Under each foot of a two-legged toy there is a driven wheel, with one free roller at the toe and one at the heel. Design the roller, the same for all four places: 400,000 a year.

It turns on a fixed 3 mm steel pin. At the toe the pin's axis is 7 mm above the floor, at the heel 7.4 mm, and the heel roller must normally stay clear of the floor. Side faces in the foot stand 20.4 mm apart. The opening in the sole is 15.2 mm long and 20.5 mm wide.

A toe roller carries 2.2 N. When the toy steers, its toes are dragged sideways; when it walks, they must not slip sideways. For both to work, friction on a hard floor has to lie between 0.3 and 0.5. Expect drops from 850 mm, household dust and no oil.

Friction picks the material. Rubber would grip too well and stop the toy from steering. Hard ABS slides at about 0.35 on a smooth floor, inside the window though near its lower edge, so it needs a test on real floors.

The axis height makes the diameter 14 mm. At the heel that would leave 0.4 mm, but the bore's play on the pin lets the roller hang 0.1 mm lower, so it clears the floor by 0.3 mm. A width of 20 mm leaves 0.2 mm at each side face.

A solid roller would sink and cool slowly. This one is a spool: a rim, a hub 5.6 mm across at its ends and a web 1.8 mm thick in the middle, cored from both sides. The mould parts through the web.

Everything drafts away from that plane. The tread falls by 0.3 mm in radius toward each end, so the roller runs on its middle. The bore is 3.2 mm at the web and opens outward, so it bears on the pin in the middle, right under the load, and dust can work its way out.

The part in build123d (millimetres):

```python
"""Roller. Z runs along the pin, and the origin is in the middle of the web."""

import math
from build123d import *

DRAFT = 1.8  # degrees; half of it in the bore
PLAY = 0.2  # by which the bore is wider than the pin


def tan(degrees):
    return math.tan(math.radians(degrees))


def spot(axis, u, v, h):
    """The point at h along an axis; u and v are the other two coordinates, in the order x, y, z."""
    return {"x": (h, u, v), "y": (u, h, v), "z": (u, v, h)}[axis]


def rod(axis, at, h0, h1, d, draft=0):
    """A round bar, d across at h0, narrowing to h1 by the draft."""
    base, long = Plane(spot(axis, *at, h0), z_dir=spot(axis, 0, 0, h1 - h0)), abs(h1 - h0)
    return Solid.make_cone(d / 2, d / 2 - long * tan(draft), long, base) if draft else Solid.make_cylinder(d / 2, long, base)


def turned(axis, at, profile):
    """The closed profile (radius, h) revolved about the axis."""
    section = Face(Wire.make_polygon([spot(axis, at[0] + r, at[1], h) for r, h in profile]))
    return Solid.revolve(section, 360, Axis(spot(axis, *at, 0), spot(axis, 0, 0, 1)))


def spool(d, wide, hub, rim):
    """Rim, web and hub about Z, cored from both sides."""
    r, h, cone = d / 2, wide / 2, wide / 2 * tan(DRAFT)
    half = [(0, h), (hub / 2, h), (hub / 2 + cone, 0.9), (r - rim - cone, 0.9), (r - rim, h), (r - 0.3, h), (r - cone, h - 0.3)]
    return turned("z", (0, 0), [*half[:5], (r - cone - 0.3, h), half[6], (r, 0), (r - cone, 0.3 - h), (r - cone - 0.3, -h), *((a, -b) for a, b in half[4::-1])])


ROLLER_D = 14
ROLLER_W = 20
LEG_PIN = 3

with BuildPart() as roller:
    add(spool(ROLLER_D, ROLLER_W, 5.6, 1.6))
    add([rod("z", (0, 0), 0, way * ROLLER_W / 2, LEG_PIN + PLAY, -DRAFT / 2) for way in (-1, 1)], mode=Mode.SUBTRACT)

result = roller.part
```
